A 12 kV vacuum interrupter for indoor circuit breakers has an insulator on each side of its metal chamber. The chamber floats at about half the voltage. Each insulator is also part of the vacuum wall.

- **Ends:** a copper ring, 1.5 mm thick, is brazed on each end near 800 °C. Its flat flange reaches 99 mm diameter. Its pilot enters the bore: 86 mm across, 4 mm long, with a 1.6 mm radius at the flange. It then tapers to 82 mm over the next 6 mm.
- **Centring:** the pilots align the tube's stack in the furnace.
- **Outside insulation, each:** clearance at least 60 mm, creepage at least 120 mm.
- **Impulse:** about 38 kV across each.
- **Room:** at most 104 mm long and 155 mm across; a 68 mm shield moves inside.
- **Surroundings:** vacuum inside, air at 1 bar outside; dust is wiped off.
- **Volume:** 12,000 a year.

A plain tube would need 120 mm of length for its creepage, and there is room for 104. I make it 85 mm long with 13 grooves, 3 mm deep. Each groove adds about 3.6 mm of path, so creepage is 85 + 13 x 3.6 = 132 mm.

Alumina insulates, holds a vacuum and survives the braze. It is pressed isostatically, turned while green and fired. Rib tips and roots are rounded to 1.2 mm, because sharp corners chip and concentrate stress. Glaze lets dust wipe off. The end faces are metallised so that the filler wets them.

Firing shrinkage leaves the 86 mm bore too inexact to centre anything, so a seat is ground at each end, 87 mm across and 6 mm deep. Copper outgrows alumina: 86 x 11.5 x 10⁻⁶ x 780 K = 0.77 mm. The 1 mm of play therefore closes to about 0.2 mm when hot, which centres the ring without bursting the ceramic. A 1.5 mm chamfer at the seat's mouth clears the ring's bend, so the flange lies flat.

The model, in build123d:

```python
"""Insulator."""

from build123d import *

INSULATOR_D, INSULATOR_L = 106, 85
GROOVES, RIB_PITCH, GROOVE_DEPTH, GROOVE_W, RIB_FLANK, RIB_R = 13, 6, 3, 3.6, 12, 1.2
INSULATOR_BORE, INSULATOR_EDGE, SEAT_D, SEAT_L = 86, 2, 87, 6  # a ground seat at each end, chamfered clear of the copper ring's bend
ground = True

with BuildPart() as insulator:
    with BuildSketch(Plane.XZ) as section:
        with Locations((INSULATOR_BORE / 2, 0)):
            Rectangle((INSULATOR_D - INSULATOR_BORE) / 2, INSULATOR_L, align=Align.MIN)
        with Locations((INSULATOR_D / 2, INSULATOR_L / 2)), GridLocations(0, RIB_PITCH, 1, GROOVES):
            Trapezoid(GROOVE_W, GROOVE_DEPTH, 90 - RIB_FLANK, rotation=90, align=(Align.CENTER, Align.MIN), mode=Mode.SUBTRACT)
        _, roots, tips = section.vertices().group_by(Axis.X)
        fillet(roots + tips, RIB_R)
        chamfer(section.vertices().group_by(Axis.X)[0], INSULATOR_EDGE)
    revolve(axis=Axis.Z)
    if ground:
        with Locations((0, 0, 0), (0, 0, INSULATOR_L)):
            Cylinder(SEAT_D / 2, 2 * SEAT_L, mode=Mode.SUBTRACT)

result = insulator.part
```
